The backbone of a small clamp: a body slides along it and a jaw is screwed to either end.
- The body guides it in openings 7.3 × 3.4 mm. Over the guides the body is 33 mm long, and its pad's face lies 42 mm ahead of its rear.
- The jaw's M2.5 screw crosses the bar's thickness. The jaw's pad face is 21 mm from the screw.
- The jaw's socket is 7.2 × 3.2 mm. On its underside a groove 2.8 mm wide and 1.1 mm deep runs out to each side, starting 5.2 mm from the screw.
- The pads must open to at least 90 mm.
- Load: 155 N, 24 mm from the bar's middle, in the plane of its width.
- Steel plates of 50 HRC bite on its narrow faces.
- The body must not come off while the jaw is changed.
- It has to thread through close-fitting plates, with slots 7.06 × 3.6 mm, and springs 8.2 mm wide inside.
- 200,000 a year.

Cold-drawn C45 flat, 7 × 3 mm, comes to size without machining. Its width must be ordered to h9, at most 0.036 mm under 7 mm: the usual h11 allows 0.09 mm, and the looser the bar is in the plates' slots, the further they tilt before they bite and the more friction they need to hold. Bending is 155 × 24 / 24.5 = 152 MPa, plus 7 MPa of pull, well within the steel's strength.

The length is 180 mm, with a 2.7 mm hole 4.5 mm from each end, so the holes are 171 mm apart. Take off 21 mm for the jaw, 42 mm for the body and 7.7 mm for the stop, and the pads open about 100 mm. The holes are narrower than the bar is thick, so they are drilled, not punched.

The bar is hardened where the plates bite. Its ends stay soft, so that a dimple near each can be pressed in once the body is on. The nib it raises, 2.4 mm across and 1 mm high, keeps the body on the bar and fits the jaw's groove. Corners cropped by 0.8 mm lead the bar through the plates.

The part in CadQuery (millimetres):

```python
"""Bar."""

import cadquery as cq

bar_length, bar_width, bar_thick, bar_edge, bar_crop = 180, 7, 3, 0.4, 0.8  # the cropped corners lead it through plates and springs
hole_d, hole_x = 2.7, 85.5  # clearance for M2.5
stop_x, dimple_d, dimple_depth = 79, 3, 0.6  # pressed into the soft ends once the body is on
stop_d, stop_tip, stop_height = 2.4, 2, 1  # the nib that a dimple raises underneath
root_radius = 0.5


def bar_blank():
    plan = cq.Workplane().box(bar_length, bar_width, 2 * bar_thick).edges("|Z").chamfer(bar_crop)
    return (
        cq.Workplane()
        .box(bar_length, bar_width, bar_thick)
        .edges("|X")
        .fillet(bar_edge)
        .intersect(plan)
        .faces(">Z")
        .workplane(origin=(0, 0, 0))
        .pushPoints([(-hole_x, 0), (hole_x, 0)])
        .hole(hole_d)
    )


stops = [(-stop_x, 0), (stop_x, 0)]

dimples = (
    cq.Workplane(origin=(0, 0, bar_thick / 2))
    .pushPoints(stops)
    .circle(dimple_d / 2)
    .extrude(-dimple_depth)
    .faces("<Z")
    .edges()
    .fillet(root_radius)
)

nib = cq.Solid.makeCone(stop_d / 2, stop_tip / 2, stop_height, dir=cq.Vector(0, 0, -1))
nibs = (
    cq.Workplane(origin=(0, 0, -bar_thick / 2))
    .pushPoints(stops)
    .eachpoint(lambda loc: nib.moved(loc))
)

result = bar_blank().cut(dimples).union(nibs)
```
